- Outlet of a disinfecting robot, about 1.4 m above the floor. It spreads a fine, wet mist all round its own axis.
- It is cemented onto a PVC elbow: a round spigot, 62 mm across, of which the last 14 mm are free for it. The elbow's axis leans 30° from upright.
- The supply pipe has a 52 mm bore. The mist should leave somewhat faster than it travels in the pipe.
- Drops that gather inside must run back down the pipe, not over the edge.
- People turn the outlet by hand, and may push on it with 80 N.
- Room: 100 mm across, 80 mm long.
- 1,000 a year.

The part is a flared cup with a cap over its middle, so the mist turns outward through a ring. It is moulded in PVC, which solvent cement joins to the elbow.

The socket is 14 mm deep with 0.05 mm of room round the spigot at its bottom and 0.2 mm at its mouth, and a small step inside stops it. The outside grows from 68 mm to a rim of 80 mm, which also gives the hand a grip.

The cap is 50 mm across and begins 8 mm above the throat. The ring between them leaves about 1,300 mm², against 2,120 mm² in the pipe, so the mist speeds up by about 1.6.

Inside, the cup's wall rises at about 58° to the nozzle's cross-section. With the 30° lean its low side still falls inward by 28°, and drops on it run back. Ribs with tops level with the rim would miss this need: on the low side they would fall outward by up to 30° and lead drops over the edge. So each rib's top is level with the rim only beside the cap, where the rib keeps its full 4 mm of height, and slopes down from there to meet the cup's wall 3 mm below the rim. The last 3.5 mm of wall above that point rise at 28° on the low side, so the rim stands 1.6 mm higher, and drops run off beside the rib and back down the wall.

Eight ribs, 2.2 mm wide, carry the cap from the cup's wall. The cap is hollow with a 2.5 mm wall, so it doesn't sink in as it cools.

The model, in CadQuery:

```python
"""Nozzle. A flared cup; the mist leaves between its rim and a cap that stands on ribs."""

import math
import cadquery as cq

BOND = 0.05
ELBOW_D = 62
SPIGOT = 14
NOZZLE_D, NOZZLE_H, NOZZLE_RIM_D, CAP_D, CAP_TOP, NOZZLE_RIBS = 68, 46, 80, 50, 60, 8
CAP_FOOT = 42  # leaves 1300 mm2 for the mist


def tan(degrees):
    return math.tan(math.radians(degrees))


def outline(points):
    """A sketch through the corners (u, v); a third number rounds that corner."""
    corners = [p[:2] for p in points]
    sketch = cq.Sketch().polygon([*corners, corners[0]])
    for u, v, *radius in points:
        if radius:
            sketch = sketch.vertices(cq.selectors.NearestToPointSelector((u, v, 0))).fillet(radius[0]).reset()
    return sketch


def spun(*points):
    """A solid of revolution about z through the corners (r, z)."""
    return cq.Workplane("XZ").placeSketch(outline(points)).revolve(360, (0, 0, 0), (0, 1, 0))


def rib(r0, r1, width, z0, z1, draft=1):
    """A rib along x, of this width at its root z0."""
    tip = width / 2 - abs(z1 - z0) * tan(draft)
    return (
        cq.Workplane("YZ", origin=(r0, 0, 0))
        .polyline([(width / 2, z0), (tip, z1), (-tip, z1), (-width / 2, z0)])
        .close()
        .extrude(r1 - r0)
    )


NOZZLE_THROAT, CAP_T = NOZZLE_H - 12, 2.5


def nozzle_cap(depth):
    r = CAP_D / 2 - depth
    return spun((0, CAP_FOOT), (r, CAP_FOOT), (r - 0.3, CAP_TOP - depth, 5 - depth), (0, CAP_TOP - depth))


def under_the_cap():
    """The ribs rise along this cone from the throat to the cap's foot."""
    return spun((0, NOZZLE_THROAT), (ELBOW_D / 2 - 0.6, NOZZLE_THROAT), (CAP_D / 2 + 0.2, CAP_FOOT), (0, CAP_FOOT))


def nozzle_mouth():
    """The ribs' room over the throat, out to the middle of the cup's wall. Its top slopes, so that drops on the ribs meet the wall 3 below the rim."""
    r = ELBOW_D / 2 + 1
    return spun((0, NOZZLE_THROAT), (r, NOZZLE_THROAT), (r + 2.2, NOZZLE_H - 8), (r + 5, NOZZLE_H - 3.5), (CAP_D / 2 + 1, NOZZLE_H), (0, NOZZLE_H))


r, socket, rim = NOZZLE_D / 2, ELBOW_D / 2 + BOND, NOZZLE_RIM_D / 2
nozzle = spun(
    (r, 0),
    (r + 0.5, NOZZLE_H - 9, 6),
    (rim, NOZZLE_H - 2),
    (rim + 0.05, NOZZLE_H),
    (rim - 2.8, NOZZLE_H),
    (socket + 1.2, NOZZLE_H - 8, 6),
    (socket - 0.9, NOZZLE_THROAT),
    (socket - 0.65, SPIGOT),
    (socket, SPIGOT),
    (socket + 0.15, 0),
)
nozzle = nozzle.union(nozzle_cap(0))
cap_rib = rib(CAP_D / 2 - 1, rim, 2.2, NOZZLE_THROAT, NOZZLE_H).intersect(nozzle_mouth()).cut(under_the_cap())
for i in range(NOZZLE_RIBS):
    nozzle = nozzle.union(cap_rib.rotate((0, 0, 0), (0, 0, 1), (i + 0.5) * 360 / NOZZLE_RIBS))
nozzle = nozzle.cut(nozzle_cap(CAP_T))

result = nozzle
```
